- Holds a camera housing on a mast-top yoke and lets the crew tilt it by hand, 45° up or down, to firm stops.
- Datum: the tilt axis.
- Yoke: two upright cheeks, 50 mm over their outer faces, rising 20 mm above the axis. An M8 bolt runs through both on the axis and clamps them against a spacer.
- One cheek has a hole for an M4 lock screw, 17 mm below the axis.
- Camera housing: flat underside, two M5 threads 60 mm apart fore and aft. It weighs 0.95 kg, centred about 50 mm above its underside.
- Outdoors, shaken on stairs.
- Yearly need: 20.

Friction holds the tilt, so the cradle needs two cheeks that a bolt can squeeze. A U bent from 3 mm 5052-H32 gives that: its inside is 50 mm, to fit over the yoke, and the thin cheeks give enough to clamp. The alloy bends without cracking at a 3 mm inside radius.

The housing sits on the back of the U, 38 mm above the axis. The sheet's inner face is then 35 mm from the axis, which clears the yoke's tops at any tilt.

One cheek has a curved slot, 4.3 mm wide, on a 17 mm radius. The M4 screw runs in it, stops the tilt at 45° each way, and locks it when tightened. The cheeks are rounded, so no corner sticks out as the camera tilts. Holes are drilled in line after bending.

CAD program (CadQuery, mm):

```python
"""Camera cradle, drawn upside down. Its back z = 0 carries the housing, the tilt axis lies at z = 38, and its half-round cheeks grip the yoke."""

from math import cos, radians, sin
import cadquery as cq

YOKE_GAP = 44
YOKE_T = 3
CRADLE_H = 38
CRADLE_SCREWS = (-30, 30)
TILT_RANGE, TILT_SLOT_R = 45, 17
CLEAR = {3: 3.4, 4: 4.5, 5: 5.5, 6: 6.6, 8: 9}

CRADLE_R = 45  # half the length, and the radius of the cheeks
TOP = CRADLE_H + 23
INSIDE = YOKE_GAP + 2 * YOKE_T
OUTSIDE = INSIDE + 2 * YOKE_T


def on_slot(r, angle):
    """A point at radius r from the tilt axis, the angle measured from straight up."""
    return r * sin(radians(angle)), r * cos(radians(angle))


# the half-round side view with the tilt hole, across the full width
cradle = (
    cq.Workplane("XZ", origin=(0, OUTSIDE / 2, 0))
    .moveTo(-CRADLE_R, 0)
    .lineTo(CRADLE_R, 0)
    .lineTo(CRADLE_R, TOP - CRADLE_R)
    .threePointArc((0, TOP), (-CRADLE_R, TOP - CRADLE_R))
    .close()
    .moveTo(0, CRADLE_H)
    .circle(8.5 / 2)
    .extrude(OUTSIDE)
    .edges("|X and <Z")
    .fillet(2 * YOKE_T)
)

# a bent U along x, standing on z = 0; the inside radius is one thickness
inside = (
    cq.Workplane("XY", origin=(0, 0, YOKE_T))
    .box(2 * CRADLE_R + 10, INSIDE, TOP, centered=(True, True, False))
    .edges("|X and <Z")
    .fillet(YOKE_T)
)
cradle = cradle.cut(inside)

screws = (
    cq.Workplane("XY")
    .pushPoints([(x, 0) for x in CRADLE_SCREWS])
    .circle(CLEAR[5] / 2)
    .extrude(YOKE_T)
)
cradle = cradle.cut(screws)

# the slot for the lock screw ends the tilt
inner, outer = TILT_SLOT_R - 4.3 / 2, TILT_SLOT_R + 4.3 / 2
slot = (
    cq.Workplane("XZ", origin=(0, 0, CRADLE_H))
    .moveTo(*on_slot(outer, TILT_RANGE))
    .threePointArc((0, outer), on_slot(outer, -TILT_RANGE))
    .tangentArcPoint(on_slot(inner, -TILT_RANGE), relative=False)
    .threePointArc((0, inner), on_slot(inner, TILT_RANGE))
    .tangentArcPoint(on_slot(outer, TILT_RANGE), relative=False)
    .close()
    .extrude(-YOKE_GAP)
)

result = cradle.cut(slot)
```
